A caretaker opens a steel cabinet door with this pull, against a magnetic catch of 15 N that sits 158 mm from the hinge line, while the pull's middle is 220 mm from it. The door is 1 mm thick, painted, and has an upright opening of 30 x 126 mm with 6 mm corners, centred on the pull; a water tank's rim lies 16 mm behind the door's outer face, and nothing may stand out more than 2 mm in front, where people brush past. Two go into each cabinet, 4,000 a year, indoors and touched with wet hands.

With only 2 mm allowed in front, a bow handle is out, so the pull is a cup sunk into the door. ABS, injection moulded, gives the cup and its rim in one piece.

The cup is 29 x 125 mm at the door and reaches 14 mm behind the face, 2 mm short of the tank. Inside it is 13.4 mm deep. The walls lean 2 degrees so that the deep cup leaves the mould. A rim of 35 x 131 mm, 1.2 mm thick, hides the cut edge and gives about 780 mm² for glue.

The cup has 0.5 mm a side in the opening, 1 mm in all. A moulding this long varies by about 0.3 mm and the paint narrows the opening by some 0.15 mm, together 0.45 mm, so with only 0.1 mm a side the cup could jam with its rim off the door. Pushed hard to one side, the rim still covers the cut edge by 2 mm.

At the pull the catch needs 15 x 158 / 220 = 11 N, only 0.014 MPa on the glue. The cup has no undercut, so fingers hold by friction: about 11 / (0.4 - 0.035) = 30 N of press at a friction of 0.4, as the walls' lean works against the grip, and 67 N if water halves the friction. That grip is to be tried with wet hands.

CAD program (CadQuery, mm):

```python
"""Door pull. z = 0 is the door's outer face; z points out of the cabinet, and y is upright."""

import cadquery as cq

PULL_SIZE = (35, 131)
DRAFT = 2  # degrees, the cup's walls


def rounded(width, height, r):
    return cq.Sketch().rect(width, height).vertices().fillet(r)


w, h = PULL_SIZE
plate = cq.Workplane("XY").placeSketch(rounded(w, h, 8)).extrude(1.2)
# 0.5 a side in the door's opening
cup = cq.Workplane("XY").placeSketch(rounded(w - 6, h - 6, 6)).extrude(-14, taper=DRAFT)
pocket = (
    cq.Workplane("XY", origin=(0, 0, 1.2))
    .placeSketch(rounded(w - 9.4, h - 9.4, 4.5))
    .extrude(-13.4, taper=DRAFT)
)

result = plate.union(cup).cut(pocket)
```
